We need the rear end of a servo motor's frame, holding a bearing and an angle sensor. Datum: the face on the housing, plus to the rear.

- Housing: 126 mm square in a 130 mm frame, bore 105 mm, O-ring 101 x 2, 3 mm pin standing out 5 mm at radius 58.5, 70°.
- Bearing 40 x 12 mm, from -20 to -8, must slide. Wave washers behind it need 2.75 mm and push with 255 N. Radial load 168 N.
- Sensor: 52.4 mm diameter, seated at -2, its flange flush at +10. It turns for trimming, then three claws hold it with M3 screws on a 60 mm circle from 90°.
- Cover: at +10, four M4 screws on an 88 mm circle at 0, 90, 180 and 280°. A 10 mm lead bush sits at radius 40, 137°.
- Four M6 bolts on a 123 mm circle from 56.5°, 12 mm washers seated at +3.5, 10 kN each.

The winding fills radius 31 to 50 up to -11. Splashes; 3,000 yearly.

Bearing and sensor share an axis, so one casting holds both. It is gravity die cast in A356 and turned from both sides.

The plate is 10 mm thick and octagonal, within 130 mm. A 50 mm hub reaches forward to -22, inside the winding's 31 mm radius. Its 40.015 mm seat lets the bearing slide, and ends at -5.25, where the wave washers rest. A 28 mm passage leads on to the sensor's pocket.

Around the pocket, the face is relieved by 0.5 mm out to 67 mm diameter. Each claw bridges this relief, so its screw presses on the sensor's flange.

Between hub and rim the wall is 5 mm, with bosses for the M3 and M4 threads. The tie bolt washers sit in 13 mm counterbores, 6.5 mm deep. The front step is 104.96 mm across and 7 mm long, with an O-ring groove 101.7 mm at its floor.

The model, in build123d:

```python
"""Rear shield."""

import math
from functools import cache
from build123d import *

FRAME = 130
STOCK = 1  # on the machined faces of the castings
DRAFT = 2
LEAD_IN = 0.5
TAP_DRILL = {3: 2.5, 4: 3.3, 6: 5, 8: 6.8}
PITCH = {3: 0.5, 4: 0.7, 6: 1, 8: 1.25, 23: 1}
CLEARANCE = {3: 3.4, 4: 4.5, 6: 6.6}
CAST_EDGE = 0.7
HOUSING_AT, HOUSING_L = 21, 198
STEP_D, STEP_L, STEP_PLAY = 105, 7, 0.04  # centring steps of both shields
STEP_BORE = 96
O_GROOVE_D, O_GROOVE_W, O_GROOVE_FROM = 101.7, 2.7, 2
TIE_CIRCLE = 123
TIE_TURN = 56.5
TIE_M = 6
TIE_HEAD_D = 13
TIE_HEAD_DEEP = 6.5
DOWEL_R, DOWEL_TURN, DOWEL_D, DOWEL_L, DOWEL_PLAY = 58.5, 70, 3, 10, 0.1  # a spring pin clocks each shield
WEB, RIB_T, CAST_R, BOSS_D = 5, 4, 2, 9
REAR_AT = HOUSING_AT + HOUSING_L
REAR_T, REAR_FLAT = 10, 83
REAR_BEARING_AT, REAR_BEARING = 199, (17, 40, 12)
REAR_SEAT_D = REAR_BEARING[1] + 0.015  # G6, so that the ring slides
WAVES = 3
WAVE_T = 0.5
WAVE_HIGH = 1.75
REAR_HUB_D, REAR_HUB_AT, REAR_PASS_D = 50, 197, 28
WINDOW_R, WINDOW_D = 40, 10
RESOLVER_AT = 217
RESOLVER_D = 52.4
RESOLVER_HUB_D = 62
CLAW_CIRCLE, CLAW_TURN, CLAW_M, CLAW_DEEP = 60, 90, 3, 7.5
CLAW_RELIEF_D, CLAW_RELIEF_DEEP = 67, 0.5  # each claw bridges this, so that its screw presses it on the resolver
DUCT_TURN = 137
COVER_CIRCLE = 88
COVER_M = 4
COVER_DEEP = 9
COVER_TURNS = (0, 90, 180, 280)  # one screw is out of step, so that the cover fits only with its duct over the window
REAR_BEARING_END = REAR_BEARING_AT + REAR_BEARING[2]
ON_BASE = (Align.CENTER, Align.CENTER, Align.MIN)


def polar(r, angle):
    return r * math.cos(math.radians(angle)), r * math.sin(math.radians(angle))


def lean(height, angle=DRAFT):
    return height * math.tan(math.radians(angle))


def at_turns(radius, turns):
    return Locations(*[Rot(0, 0, turn) * Pos(radius, 0) for turn in turns])


def half_section(points):
    """A half section from corners (radius, z), or (radius, z, fillet), to revolve about z."""
    with BuildSketch(Plane.XZ) as section:
        Polygon(*[p[:2] for p in points], align=None)
        for r, z, radius in (p for p in points if len(p) == 3):
            fillet(section.vertices().sort_by_distance((r, z, 0))[0], radius)
    return section.sketch


def bore_section(wall):
    """The half section of the room inside a wall of (radius, z)."""
    return half_section([(0, wall[0][1]), *wall, (0, wall[-1][1])])


def tapped_hole(m, deep, spare=None):
    """The half section of a blind tapped hole that goes down from z = 0."""
    r, end = TAP_DRILL[m] / 2, deep + (spare or 2 * PITCH[m])
    return half_section([(0, 0), (m / 2, 0), (m / 2, -deep), (r, -deep), (r, -end), (0, -end - lean(r, 20))])


def pin_hole(d, deep):
    """The half section of a blind drilled hole that goes down from z = 0."""
    return half_section([(0, 0), (d / 2 + 0.3, 0), (d / 2, -0.3), (d / 2, -deep), (0, -deep - lean(d / 2, 31))])


def centring_step(face, way):
    """The turned outline of a shield's centring step with its O-ring groove, from its root to its end."""
    r, floor = (STEP_D - STEP_PLAY) / 2, O_GROOVE_D / 2
    steps = [(r, 0), (r, O_GROOVE_FROM), (floor, O_GROOVE_FROM), (floor, O_GROOVE_FROM + O_GROOVE_W), (r, O_GROOVE_FROM + O_GROOVE_W),
             (r, STEP_L - LEAD_IN), (r - LEAD_IN, STEP_L)]
    return [(radius, face + way * z) for radius, z in steps]


DOWEL, SHIELD_DOWEL_HOLE = polar(DOWEL_R, DOWEL_TURN), (DOWEL_D + DOWEL_PLAY, DOWEL_L / 2 + 0.5)
REAR_HUB_END, RESOLVER_SEAT = REAR_HUB_AT - REAR_AT, RESOLVER_AT - REAR_AT
WAVE_SEAT = REAR_BEARING_END + WAVE_HIGH + (WAVES - 1) * WAVE_T - REAR_AT
REAR_BORE = [(REAR_SEAT_D / 2 + 1, REAR_HUB_END), (REAR_SEAT_D / 2, REAR_HUB_END + 1), (REAR_SEAT_D / 2, WAVE_SEAT),
             (REAR_PASS_D / 2, WAVE_SEAT), (REAR_PASS_D / 2, RESOLVER_SEAT)]
RESOLVER_BORE_WALL = [(CLAW_RELIEF_D / 2, REAR_T), (CLAW_RELIEF_D / 2, REAR_T - CLAW_RELIEF_DEEP), (RESOLVER_D / 2 + LEAD_IN, REAR_T - CLAW_RELIEF_DEEP),
                      (RESOLVER_D / 2, REAR_T - CLAW_RELIEF_DEEP - LEAD_IN), (RESOLVER_D / 2, RESOLVER_SEAT), (REAR_PASS_D / 2, RESOLVER_SEAT)]


@cache
def rear_shield_casting():
    back, step_end, hub_end, floor = REAR_T + STOCK, -STEP_L - STOCK, REAR_HUB_END - STOCK, REAR_T - WEB
    hub_r, wall_r, shelf = REAR_HUB_D / 2, RESOLVER_HUB_D / 2, RESOLVER_SEAT - WEB
    with BuildPart() as room:  # between hub and centring step
        revolve(half_section([(STEP_BORE / 2, step_end), (STEP_BORE / 2 - lean(floor - step_end, 3), floor, CAST_R), (wall_r + lean(floor - shelf, 3), floor, CAST_R),
                              (wall_r, shelf, CAST_R), (hub_r + lean(shelf - step_end), shelf), (hub_r, step_end)]), Axis.Z)
        with BuildSketch(Plane.XY.offset(REAR_T)):
            with at_turns(WINDOW_R - 1, COVER_TURNS):
                Rectangle(WEB * 5, RIB_T + 2 * lean(REAR_T))
        extrude(amount=-REAR_T, taper=DRAFT, mode=Mode.SUBTRACT)
        with BuildSketch(Plane.XY.offset(REAR_T)):  # bosses for the screws of cover and claws
            with at_turns(COVER_CIRCLE / 2 + BOSS_D / 2, COVER_TURNS):
                SlotCenterToCenter(BOSS_D, BOSS_D + 2 * lean(REAR_T))
            with PolarLocations(CLAW_CIRCLE / 2 - BOSS_D / 2, 3, CLAW_TURN):
                SlotCenterToCenter(BOSS_D, BOSS_D)
        extrude(amount=RESOLVER_SEAT - 1 - REAR_T, taper=DRAFT, mode=Mode.SUBTRACT)
    with BuildPart() as casting:
        with BuildSketch(Plane.XY.offset(-STOCK)) as outline:
            Rectangle(FRAME, FRAME)
            chamfer(outline.vertices(), (FRAME - REAR_FLAT) / 2)
            fillet(outline.vertices(), 2 * CAST_R)
        extrude(amount=back + STOCK, taper=DRAFT)
        chamfer(casting.edges().filter_by(Plane.XY), STOCK + CAST_EDGE)
        revolve(bore_section([(hub_r - lean(step_end - hub_end), hub_end), (hub_r, step_end), (STEP_D / 2 + STOCK, step_end),
                              (STEP_D / 2 + STOCK + lean(STEP_L), -STOCK)]), Axis.Z)
        add(room.part, mode=Mode.SUBTRACT)
        seat, passage, pocket = (d / 2 - STOCK for d in (REAR_BEARING[1], REAR_PASS_D, RESOLVER_D))
        revolve(bore_section([(seat + 0.3, hub_end), (seat - 0.3, WAVE_SEAT - STOCK, 0.8), (passage + 0.2, WAVE_SEAT - STOCK), (passage - 0.2, RESOLVER_SEAT + STOCK),
                              (pocket - 0.3, RESOLVER_SEAT + STOCK, 0.8), (pocket + 0.3, back)]), Axis.Z, mode=Mode.SUBTRACT)
    return casting.part


far, step = FRAME, centring_step(0, -1)
with BuildPart() as shield:
    add(rear_shield_casting())
    revolve(half_section([(far, 0), *step, (RESOLVER_HUB_D / 2, -STEP_L), (RESOLVER_HUB_D / 2, REAR_HUB_END), (0, REAR_HUB_END), (0, -far), (far, -far)]),
            Axis.Z, mode=Mode.SUBTRACT)
    with Locations((0, 0, REAR_T)):
        Cylinder(far, REAR_T, align=ON_BASE, mode=Mode.SUBTRACT)
    for wall in (REAR_BORE, RESOLVER_BORE_WALL):
        revolve(bore_section(wall), Axis.Z, mode=Mode.SUBTRACT)
    cover_hole = revolve(tapped_hole(COVER_M, COVER_DEEP), Axis.Z, mode=Mode.PRIVATE)
    claw_hole = revolve(tapped_hole(CLAW_M, CLAW_DEEP), Axis.Z, mode=Mode.PRIVATE)
    with Locations((0, 0, REAR_T)):
        with PolarLocations(TIE_CIRCLE / 2, 4, TIE_TURN):
            CounterBoreHole(CLEARANCE[TIE_M] / 2, TIE_HEAD_D / 2, TIE_HEAD_DEEP, REAR_T + 1)
        with Locations(polar(WINDOW_R, DUCT_TURN)):  # the resolver's leads pass here
            Hole(WINDOW_D / 2, WEB + 1)
        with at_turns(COVER_CIRCLE / 2, COVER_TURNS):
            add(cover_hole, mode=Mode.SUBTRACT)
        with PolarLocations(CLAW_CIRCLE / 2, 3, CLAW_TURN):
            add(claw_hole, mode=Mode.SUBTRACT)
    dowel_hole = revolve(pin_hole(*SHIELD_DOWEL_HOLE), Axis.Z, mode=Mode.PRIVATE)
    with Locations(Location((*DOWEL, 0), (180, 0, 0))):
        add(dowel_hole, mode=Mode.SUBTRACT)

result = shield.part
```
